- Raised floor of one open bay in a TV console. It covers leg fixings and lets a device slide in without catching on the front rail.
- Datum: the rail's rear face, and the divider's face on the left.
- Width: 454 mm from the divider to the bay's right wall. The divider has a groove 6 mm deep, cut to suit the floor.
- Rear: back panel 432 mm behind the rail.
- Height: the floor's top is level with the rail, 26 mm above the case bottom.
- Support: three strips along the width, planed to suit the floor's thickness, at 1 to 65, 188 to 218 and 341 to 405 mm behind the rail.
- Load: a device of 100 N on four feet.
- The solid case can shrink 3.5 mm in depth; the floor must not push the back off.
- Black inside; 300 a year.

A sheet that hardly moves with humidity suits this place, provided that the case can shrink past it. The floor is 6 mm MDF, sawn to size and painted black.

It is 428 mm deep, which leaves 4 mm in front of the back panel for the 3.5 mm of shrinkage. It is glued to the front strip only: glue on the other two would hold the case bottom as it shrinks, and could split it. Its length is 459.5 mm: the bay's 454 mm plus 5.5 mm in the divider's groove, with 0.5 mm to spare at the groove's bottom.

The strips leave spans of only 123 mm. A 25 N foot at mid-span gives 25 × 123 / 4 = 770 Nmm. Over a 100 mm wide band of 6 mm sheet that is 1.3 N/mm², so a thicker sheet gains nothing. The strips then stand 20 mm high.

CAD program (CadQuery, mm):

```python
"""Bay floor.

X = 0 is the middle of the bay, Y = 0 the middle of the case's depth and Z = 0 the floor's underside.
The divider's face is at X = -227 and the rail's rear face at Y = -203.
"""

import cadquery as cq

WIDTH = 1500
DEPTH = 470
T = 24
HOUSING = 6  # depth of the divider's groove
SLIDE = 0.5
FRONT, REAR = -DEPTH / 2, DEPTH / 2
INNER_W = WIDTH - 2 * T
SETBACK, BORDER, BORDER_T = 12, 26, 20
DIVIDER = 19
SHEET = 6  # back, liners, bay floor and drawer bottom
SHRINK = 4  # room behind whatever lies across the grain
FACE = FRONT + SETBACK
BEHIND = FACE + BORDER_T
INSIDE = REAR - SHEET
OPEN_X = INNER_W / 2 - BORDER
BAY = (2 * OPEN_X - 2 * DIVIDER) / 3
LINER_D = INSIDE - SHRINK - BEHIND

floor = (
    cq.Workplane("XY")
    .center((SLIDE - HOUSING) / 2, BEHIND + LINER_D / 2)
    .box(BAY + HOUSING - SLIDE, LINER_D, SHEET, centered=(True, True, False))
)

result = floor
```
